Each robot has two doors, and each door has a roller at its foot on either side. We need the guide that such a roller climbs in: four per robot, 12,000 a year.

Measure from the guide's middle, along its length, and from the face of the steel side frame that it lies on. The roller is nylon, 14 mm in diameter; its tread runs 3.3 to 8.7 mm off the frame. On one door it starts 77 mm below the middle and climbs up to 156 mm. On the other it starts 61 mm below and climbs up to 140 mm. The frame has M3 threads at ±42 mm.

With the door shut, the roller is fitted from outside, through a 15 mm hole in the frame at its starting place. A person leaning on the shut door presses the roller sideways with up to 90 N. No grease is allowed, as food is carried nearby.

A nylon roller has to run dry, so I choose acetal, which slides well against it. At 12,000 a year it is injection moulded.

The guide is a trough with round ends, 177.4 mm long, 19.4 mm wide and 8 mm high, with a floor of 2.5 mm and walls that thin with their draft from 2.5 mm to 2.3 mm at the rim. It is 14.4 mm wide inside, 0.4 mm more than the roller, and lets the roller's centre travel 158 mm.

Both doors can share one mould. The floor has two 14.3 mm holes, at −77 and +61 mm; turned end for end, the second lies 61 mm below the middle. The screws at ±42 mm fit either way, and their heads are countersunk out of the roller's path.

The hard case is a shut door, when the roller stands over the hole. There the wall, 2.4 mm thick on average, bridges about 14 mm alone: 90 × 14 / 4 / (8 × 2.4² / 6) = 41 MPa, while acetal yields at about 65 MPa.

The model, in OpenSCAD:

```openscad
// Front rail. It is turned end for end for the upper door.

$fn = 96;
eps = 0.01;

SIDES = [1, -1];
THIN = 2.5;
DRAFT = 1;
CLEAR = 3.4;  // M3
CLIMBS = [156, 140];  // lower door, upper door
ROLLER_D = 14;
RAIL_H = 8;
RAIL_PLAY = 0.4;
FRONT_RAIL_RUN = 158;
RAIL_W = ROLLER_D + RAIL_PLAY + 2 * THIN;
FRONT_RAIL_HOLES = [-42, 42];

ways = [for (i = [0, 1]) SIDES[i] * (FRONT_RAIL_RUN / 2 - CLIMBS[i])];


// A slot of the given overall size at its base, which widens upwards by the taper.
module slot(length, width, height, taper) {
    hull()
        for (s = SIDES)
            translate([s * (length - width) / 2, 0, 0])
                cylinder(h = height, r1 = width / 2, r2 = width / 2 + height * tan(taper));
}


// A countersunk through hole, with its head at z = 0.
module countersink_hole(r, head_r, depth) {
    translate([0, 0, -depth])
        cylinder(h = depth + eps, r = r);
    translate([0, 0, -head_r])
        cylinder(h = head_r + eps, r1 = 0, r2 = head_r + eps);
}


// A trough with round ends, lying along X on its back, with holes through its floor that let in the shut doors' rollers.
module rail(length, holes, ways, way_d) {
    inside = ROLLER_D + RAIL_PLAY;
    difference() {
        slot(length + 2 * THIN, RAIL_W, RAIL_H, -DRAFT);
        translate([0, 0, THIN])
            slot(length, inside, RAIL_H, 0.6);
        for (x = holes)
            translate([x, 0, THIN])
                countersink_hole(CLEAR / 2, 3.36, 3);
        for (x = ways)
            translate([x, 0, -eps])
                cylinder(h = THIN + 2 * eps, d = way_d);
    }
}


rail(FRONT_RAIL_RUN + ROLLER_D + RAIL_PLAY, FRONT_RAIL_HOLES, ways, ROLLER_D + 0.3);
```
